This part hangs from a robot's forearm and carries the drive of the tool flange. A link keeps it level. Axes from the pivot: x forward, y up, z to the near side.

- Forearm's nose: 136 mm wide over its covers, 62 mm radius; it swings from 20° up to 120° down. Pivot shaft: 60 mm.
- Link: pin of 35 mm at (345, 234), held from z = -180 to -216. The link itself runs at z = -115 to -177. It pulls or pushes with 8 kN.
- Reducer, from below, axis at x = 260: face y = -178, pilot 160 mm, sixteen M8 on 182 mm.
- Motor, from above: face y = -60, 130 mm square, pilot 110 mm, four M8 on 145 mm, shaft 22 x 57. Grease must stay below it.
- Fittings: hose bracket on the near wall, two M6 at (178, -32) and (178, -56); harness of 28 mm through the far wall at (130, -43); hose stay at (260, -146), z = -108.
- Payload 120 kg. Low mass counts. 300 a year.

Fork, drive barrel and link lug sit at odd places round one load path, and every kilogram hangs at the arm's end. I cast them in one piece in A356, heat treated to T6, with one sand core through fork and barrel.

The fork's inner faces are 142 mm apart, 3 mm clear of the nose's covers on each side. The ears are 37 mm thick and bored 60 mm in line.

The barrel has a 140 mm room above the reducer. Its roof carries the motor and a 35 x 52 x 7 lip seal over the grease.

The link runs between the housing and the lug's eye, so the lug must reach round it. From the eye it deepens into a haunch that stands on barrel and far wall. It is hollowed from the far side, behind a sloping wall about 19 mm thick. Under 8 kN I estimate about 42 MPa there, still to be tested.

Faces and seats are then milled from four sides.

CAD program (CadQuery, mm):

```python
"""Wrist housing."""

import math
import cadquery as cq

FRONT_PIN = (345, 234)  # the link's pin, from the pivot
WRIST_OUT = 260
DRAFT = 1.5
LEAD_IN = 0.8
EDGE_BREAK, CAST_ROUND = 0.5, 2  # on cut edges and on cast ones that a hand meets
PITCH = {3: 0.5, 4: 0.7, 5: 0.8, 6: 1, 8: 1.25, 10: 1.5, 12: 1.75, 16: 2, 20: 2.5}
TAP_DRILL = {3: 2.5, 4: 3.3, 5: 4.2, 6: 5, 8: 6.8, 10: 8.5, 12: 10.2, 16: 14, 20: 17.5}


def polar(r, angle):
    return r * math.cos(math.radians(angle)), r * math.sin(math.radians(angle))


def ring(pcd, count, start=0):
    return [polar(pcd / 2, start + 360 * k / count) for k in range(count)]


def top(z, x=0, y=0):
    return cq.Location((x, y, z))


def under(z, x=0, y=0):
    return cq.Location((x, y, z), (1, 0, 0), 180)


def facing(origin, normal, x_dir=(1, 0, 0)):
    return cq.Location(cq.Plane(origin, x_dir, normal))


def outline(*points):
    """A polygon; a third number rounds that corner."""
    shape = cq.Sketch().polygon([p[:2] for p in (*points, points[0])])
    for p in points:
        if len(p) > 2:
            corner = cq.selectors.NearestToPointSelector((p[0], p[1], 0))
            shape = shape.vertices(corner).fillet(p[2]).reset()
    return shape


def turned(*points):
    """Radius and height, revolved about Z."""
    return cq.Workplane("XZ").polyline(points).close().revolve(360, (0, 0), (0, 1)).val()


def belt(*wheels):
    """The outline that runs anticlockwise round circles (x, y, r); a negative r makes a hollow corner."""
    runs = []
    for (ax, ay, ar), (bx, by, br) in zip(wheels, wheels[1:] + wheels[:1]):
        way = math.atan2(by - ay, bx - ax) + math.asin((ar - br) / math.hypot(bx - ax, by - ay))
        ox, oy = math.sin(way), -math.cos(way)
        runs.append(((ax + ox * ar, ay + oy * ar), (bx + ox * br, by + oy * br)))
    shape = cq.Workplane("XY").moveTo(*runs[0][0])
    for (_, end), (onward, _) in zip(runs, runs[1:] + runs[:1]):
        shape = shape.lineTo(*end).tangentArcPoint(onward, relative=False)
    return shape.close().val()


def disc(x, y, r):
    return cq.Workplane("XY").moveTo(x, y).circle(r).val()


def panel(x, y, length, width, r):
    a, b = length / 2 - r, width / 2 - r
    return belt((x - a, y - b, r), (x + a, y - b, r), (x + a, y + b, r), (x - a, y + b, r))


def drafted(profile, z0, z1, r=0, draft=DRAFT):
    """The profile drawn from z0 to z1 with draft, its far edge rounded."""
    block = cq.Workplane(obj=profile).toPending().extrude(abs(z1 - z0), taper=draft)
    if r:
        block = block.faces(">Z").edges().fillet(r)
    if z1 < z0:
        block = block.mirror("XY")
    return block.translate((0, 0, z0))


def slab(profile, low, parting, high, r=0, draft=DRAFT):
    """The same to both sides of a parting plane."""
    return drafted(profile, parting, high, r, draft).union(drafted(profile, parting, low, r, draft))


def middle(edge):
    return edge.positionAt(0.5).toTuple()


class Holes:
    """A pattern of holes in a face whose z points out of the metal."""

    def __init__(self, face, spots, d, depth, kind="drill", fine=0):
        self.face = face
        self.spots = spots
        self.d = d
        self.depth = depth
        self.kind = kind  # drill, tap, ream or bore (a fit with a lead-in)
        self.fine = fine  # the pitch, if it isn't the coarse one

    def at(self):
        return [self.face * top(0, x, y) for x, y in self.spots]

    def cutter(self):
        r, depth = self.d / 2, self.depth
        if self.kind == "bore":
            return turned((0, 0), (r + LEAD_IN, 0), (r, -LEAD_IN), (r, -depth), (0, -depth))
        if self.kind == "tap":
            core = (self.d - self.fine if self.fine else TAP_DRILL[self.d]) / 2
            drilled = depth + 3 * (self.fine or PITCH[self.d])
            return turned((0, 0), (r, 0), (r, -depth), (core, -depth), (core, -drilled), (0, -drilled - 0.6 * core))
        drilled = depth + 2 * (self.kind == "ream")
        return turned((0, 0), (r, 0), (r, -drilled), (0, -drilled - 0.6 * r))


def cut_holes(piece, *patterns):
    for holes in patterns:
        cutter = holes.cutter()
        piece = piece.cut(cq.Compound.makeCompound([cutter.moved(place) for place in holes.at()]))
    return piece


def break_rims(piece, *places):
    """Chamfers the rims of flat faces; each place is a face's middle, with z out of the metal."""
    for place in places:
        face = piece.faces(cq.selectors.NearestToPointSelector(place.toTuple()[0])).val()
        rim = face.outerWire().Edges()
        if len(rim) > 1:
            piece = piece.newObject(rim).chamfer(EDGE_BREAK)
        else:
            inner, outer = rim[0].radius() - EDGE_BREAK, rim[0].radius() + EDGE_BREAK
            piece = piece.cut(turned((inner, 0), (outer, 0), (outer, inner - outer)).moved(place))
    return piece


class Motor:
    def __init__(self, frame, pilot, pcd):
        self.frame = frame
        self.pilot = pilot
        self.pcd = pcd


SMALL = Motor(130, 110, 145)
BUNDLE = 17  # the gripper's two hoses and its cable, in a clip
CLIP_SCREW = 11
ENTRY_WINDOW = (56, 40, 12)
ENTRY_SCREWS = [(-38, 0), (38, 0)]

LINK_BEARING = 35  # its bore
EYE_HALF = 31
CARRIER = 36
PIVOT_GAP = 3
CARRIER_FACE = -EYE_HALF - PIVOT_GAP
CARRIER_BACK = CARRIER_FACE - CARRIER


class Axle:
    def __init__(self, seal, ear, head_screws, cap):
        self.seal = seal  # its bore is the shaft's land and the ears' bore
        self.ear = ear  # inner and outer face
        self.head_screws = head_screws  # thread, pitch circle
        self.cap = cap  # diameter, height

    @property
    def head_ring(self):
        return ring(self.head_screws[1], 6)

    @property
    def cap_ring(self):
        return ring(self.cap[0] - 10, 6, 30)


WRIST = Axle((60, 72, 8), (71, 108), (5, 73), (110, 18))

FRONT_PLANE = -146  # the middle of the link, which passes outside the far ear and its cap
FRONT_CARRIER = (FRONT_PLANE + CARRIER_BACK, FRONT_PLANE + CARRIER_FACE)
A4 = facing((WRIST_OUT, 0, 0), (0, 1, 0))  # z up along the flange's axis
BARREL_LOW, WRIST_DECK, WRIST_MOTOR_FACE, WRIST_WALL, WRIST_EAR = -178, -68, -60, 104, 62
BARREL = [(105, -113, 4), (125, -111, 4), (125, -99, 4), (116, -98, 4), (115, -78, 6), (0, -72)]
WRIST_SIDE = ((0, 0, 58), (150, -86, 16), (250, -86, 16), (236, -56, 26))
WRIST_FORK = ((-100, -140), (70, -140), (112, WRIST_DECK), (300, WRIST_DECK), (300, 100), (-100, 100))
WRIST_LUG = ((225, -85, 18), (310, -85, 18), (*FRONT_PIN, 44), (228, 126, -50), (205, -30, 18))
WRIST_LUG_PARTING = FRONT_CARRIER[1] - 8
WRIST_LUG_FLAT = 45  # a jack bears on this while the barrel is milled
WRIST_LUG_POCKET = ((242, -64, 14), (292, -66, 14), (327, 135, 14), (232, -32, 14))
WRIST_HAUNCH, HAUNCH_BLEND, HAUNCH_WALL = ((165, FRONT_CARRIER[1] - 3), (30, -80)), 50, 24  # y and z of its toe and its head
WRIST_KNEE = ((134, 2, 6), (236, -44, 6), (232, 12, 6), (178, 59, -60))
WRIST_PILOT, WRIST_ROOM, WRIST_ROOM_TOP, WRIST_CASE_SCREWS = 160, 140, -88, ring(182, 16, 11.25)
WRIST_SEAL, WRIST_SEAL_DEPTH, WRIST_INPUT_WAY = (35, 52, 7), 22, 42
BRACKET_SCREWS = [(178, -32), (178, -56)]


def on_barrel(turn, r, z):
    return A4 * cq.Location((0, 0, 0), (0, 0, 1), turn) * facing((r, 0, z), (1, 0, 0), (0, 1, 0))


WRIST_PORTS = [on_barrel(0, 115.5, -90), on_barrel(150, BARREL[0][0], -135)]  # grease: under the roof, and over the reducer; it drains through the flange
STAY_PAD, STAY_FROM, STAY_SCREWS = (WRIST_OUT, -146, 44, 50, 6), 108, [(0, -134), (0, -158)]  # on the barrel's far side, for the stay of the hoses' drum
WRIST_ENTRY = (130, -43)  # the harness comes in through the far wall
BARREL_CLIP_AT = (22.5, -130)  # turn, height
BARREL_CLIP = on_barrel(BARREL_CLIP_AT[0], BARREL[0][0], BARREL_CLIP_AT[1])
A4_GAUGE, A4_GAUGE_AT = 6, -165  # A4 is at its zero when a gauge's two pins enter barrel and flange
WRIST_HOLES = {
    "ears": [
        Holes(top(WRIST.ear[1]), [(0, 0)], WRIST.seal[0], 2 * WRIST.ear[1], "bore"),
        Holes(under(-WRIST.ear[1]), [(0, 0)], WRIST.seal[0], 2 * WRIST.ear[1], "bore"),
        Holes(top(WRIST.ear[1]), WRIST.head_ring, WRIST.head_screws[0], 2.5 * WRIST.head_screws[0], "tap"),
        Holes(top(WRIST.ear[1]), WRIST.cap_ring, 4, 12, "tap"),
        Holes(under(-WRIST.ear[1]), WRIST.cap_ring, 4, 12, "tap"),
        Holes(top(WRIST_WALL), BRACKET_SCREWS, 6, 12, "tap"),
    ],
    "lug": [Holes(top(FRONT_CARRIER[1], *FRONT_PIN), [(0, 0)], LINK_BEARING, CARRIER, "bore")],
    "grease": [Holes(port * top(3), [(0, 0)], 12, 17, "tap", fine=1.5) for port in WRIST_PORTS],
    "grease ways": [Holes(port, [(0, 0)], 8, 50) for port in WRIST_PORTS],
    "harness": [
        Holes(under(-WRIST_WALL, *WRIST_ENTRY), ENTRY_SCREWS, 6, 14, "tap"),
        Holes(BARREL_CLIP, [(0, -BUNDLE / 2 - CLIP_SCREW)], 8, 14, "tap"),
        Holes(under(-STAY_FROM, WRIST_OUT), [(x, -y) for x, y in STAY_SCREWS], 6, 13, "tap"),
    ],
    "zero": [Holes(on_barrel(0, BARREL[0][0], A4_GAUGE_AT), [(0, 0)], A4_GAUGE, 8, "ream")],
    "reducer": [
        Holes(A4 * under(BARREL_LOW), [(0, 0)], WRIST_PILOT, 26, "bore"),
        Holes(A4 * under(BARREL_LOW), WRIST_CASE_SCREWS, 8, 18, "tap"),
    ],
    "motor": [
        Holes(A4 * top(WRIST_MOTOR_FACE), [(0, 0)], SMALL.pilot, 5, "bore"),
        Holes(A4 * top(WRIST_MOTOR_FACE - 5), [(0, 0)], WRIST_SEAL[1], WRIST_SEAL_DEPTH - 5, "bore"),
        Holes(A4 * top(WRIST_MOTOR_FACE), ring(SMALL.pcd, 4, 45), 8, 16, "tap"),
    ],
}
WRIST_RIMS = {
    "near ear": top(WRIST.ear[1]),
    "far ear": under(-WRIST.ear[1]),
    "lug": top(FRONT_CARRIER[1], *FRONT_PIN),
    "lug's back": under(FRONT_CARRIER[0], *FRONT_PIN),
    "barrel": A4 * under(BARREL_LOW),
}


def haunched(block, depth, r):
    """The block, cut back to so deep under the lug's near face, with that edge rounded."""
    toe, head = WRIST_HAUNCH
    side = outline((400, toe[1]), (*toe, HAUNCH_BLEND), (*head, HAUNCH_BLEND), (-200, head[1]), (-200, 0), (400, 0))
    wedge = cq.Workplane("YZ").placeSketch(side).extrude(500).translate((0, 0, -depth))
    return (
        block.cut(wedge)
        .edges("not |X")
        .filter(lambda e: wedge.val().distance(cq.Vertex.makeVertex(*middle(e))) < 0.01)
        .fillet(r)
    )


def wrist_skin():
    skin = slab(belt(*WRIST_SIDE), -WRIST_WALL, 0, WRIST_WALL, 5, 1)
    skin = skin.union(slab(disc(0, 0, WRIST_EAR + 2), -WRIST.ear[1], 0, WRIST.ear[1], 0, 1))

    fork = cq.Workplane("XY").polyline(WRIST_FORK).close().val()
    skin = skin.cut(drafted(fork, -WRIST.ear[0], WRIST.ear[0], draft=0))
    skin = (
        skin.faces("|Z")
        .filter(lambda f: abs(abs(f.Center().z) - WRIST.ear[0]) < 0.01)
        .edges()
        .filter(lambda e: fork.distance(cq.Vertex.makeVertex(*middle(e)[:2], 0)) > 1)
        .fillet(CAST_ROUND)
    )

    barrel = outline((0, BARREL_LOW), (BARREL[0][0], BARREL_LOW), *BARREL)
    skin = skin.union(
        cq.Workplane("XY", origin=(WRIST_OUT, 0, 0)).placeSketch(barrel).revolve(360, (0, 0), (0, 1))
    )
    skin = skin.union(
        cq.Workplane("XY")
        .box(SMALL.frame + 2, 20, SMALL.frame + 2)
        .edges("|Y")
        .fillet(14)
        .translate((WRIST_OUT, WRIST_MOTOR_FACE - 10, 0))
    )
    skin = skin.union(drafted(panel(*STAY_PAD), 10 - STAY_FROM, -STAY_FROM, 0, 3))

    lug = slab(belt(*WRIST_LUG), FRONT_CARRIER[0] + 3, WRIST_LUG_PARTING, -WRIST.ear[0], 4, 1)
    skin = skin.union(haunched(lug, 0, CAST_ROUND))
    skin = skin.union(drafted(belt(*WRIST_KNEE), WRIST_HAUNCH[1][1], -WRIST_WALL, 0, 1))
    pocket = drafted(belt(*WRIST_LUG_POCKET), FRONT_CARRIER[0], -WRIST.ear[0])
    skin = skin.cut(haunched(pocket, HAUNCH_WALL, 6))
    skin = skin.union(drafted(disc(*FRONT_PIN, 47), FRONT_CARRIER[1], FRONT_CARRIER[0]))
    skin = skin.cut(
        cq.Workplane("XY").box(1000, 20, 1000).translate((0, FRONT_PIN[1] + WRIST_LUG_FLAT + 10, 0))
    )

    skin = skin.cut(drafted(panel(*WRIST_ENTRY, *ENTRY_WINDOW), -WRIST_WALL, 0.5 - WRIST.ear[0], draft=2))
    room = cq.Workplane("XZ", origin=(WRIST_OUT, WRIST_ROOM_TOP, 0))
    skin = skin.cut(room.circle(WRIST_ROOM / 2).extrude(100))
    room = cq.Workplane("XZ", origin=(WRIST_OUT, WRIST_ROOM_TOP, 0))
    return skin.cut(room.circle(WRIST_INPUT_WAY / 2).extrude(-50))


housing = wrist_skin()
housing = break_rims(housing, *WRIST_RIMS.values())
housing = cut_holes(housing, *sum(WRIST_HOLES.values(), []))

result = housing
```
